A rope that carries a drone's slung load is hung from a landing-skid tube by a two-part clamp. This is the upper part; it must go on and off without sliding along the tube.

Datum: tube axis, x along the rope, z toward the other half.
- Tube: 35 mm outside, aluminium with a thin wall.
- Other half: ends at z = 1.5, with 5.5 mm holes at x = -28 and x = 32 for screws that come from its side.
- Rope eye: 3 mm thick, 12 mm wide, 5.3 mm hole, held between the halves at x = 32. Its 7 mm ferrule starts at x = 41.
- Pull: 520 N along x.
- Rain and vibration. 120 a year.

The half has one flat outline, so it is laser-cut from 12 mm 6061 plate, and its two holes are drilled and tapped M5 in a jig. Threads here mean that no nut has to be held behind the tube.

A half ring, 4.5 mm thick, lies on the tube. Its flat faces stop 1.5 mm short of the axis, which leaves a 3 mm gap for the rope's eye. The eye sits round the screw, which is fast in this part's thread but has play in the other half's 5.5 mm hole, so this part must bear the whole pull: 520 N on 5 × 8 mm is 13 MPa on average. The eye pulls 5.5 mm from the middle of the thread, which makes it 13 × (1 + 6 × 5.5 / 8) = 67 MPa at the near end, well under the 240 MPa at which 6061-T6 yields.

The ears are 8 mm thick, for the thread. On the rope's side the ear ends at x = 39, short of the ferrule, which is thicker than the gap. The corners between ring and ears are rounded 2 mm. It is anodised, and threadlocker holds the screws against vibration.

The model, in build123d:

```python
"""Bridle saddle. The origin is on the tube's axis and x looks along the rope, but z points away from the other half, against the brief's z."""

import math
from build123d import *

LEG_D = 35
BRIDLE_RING, BRIDLE_W, BRIDLE_EAR, BRIDLE_EYE, BRIDLE_GAP = 44, 12, 28, 32, 3
DOWN = (Align.CENTER, Align.CENTER, Align.MAX)


def bore(places, d, depth):
    """Holes down the z axis of each place."""
    with Locations(*places):
        Cylinder(d / 2, depth, align=DOWN, mode=Mode.SUBTRACT)


BRIDLE_EAR_TOP = BRIDLE_GAP / 2 + 8
BRIDLE_BOLTS = [Pos(x, 0) for x in (-BRIDLE_EAR, BRIDLE_EYE)]
hole = 5

with BuildPart() as clamp:
    with BuildSketch(Plane.XZ) as side:
        Circle(BRIDLE_RING / 2)
        with Locations(((BRIDLE_EYE + 1 - BRIDLE_EAR) / 2, 0)):
            RectangleRounded(BRIDLE_EYE + BRIDLE_EAR + 13, 2 * BRIDLE_EAR_TOP, 1.5)
        fillet(side.vertices().filter_by(lambda v: abs(math.hypot(v.X, v.Y) - BRIDLE_RING / 2) < 0.01 and abs(v.Y) > 1), 2)
        Circle(LEG_D / 2, mode=Mode.SUBTRACT)
        with Locations((0, BRIDLE_GAP / 2)):
            Rectangle(100, 50, align=(Align.CENTER, Align.MAX), mode=Mode.SUBTRACT)
    extrude(amount=BRIDLE_W / 2, both=True)
    bore([Pos(0, 0, BRIDLE_EAR_TOP) * bolt for bolt in BRIDLE_BOLTS], hole, BRIDLE_EAR_TOP)

result = clamp.part
```
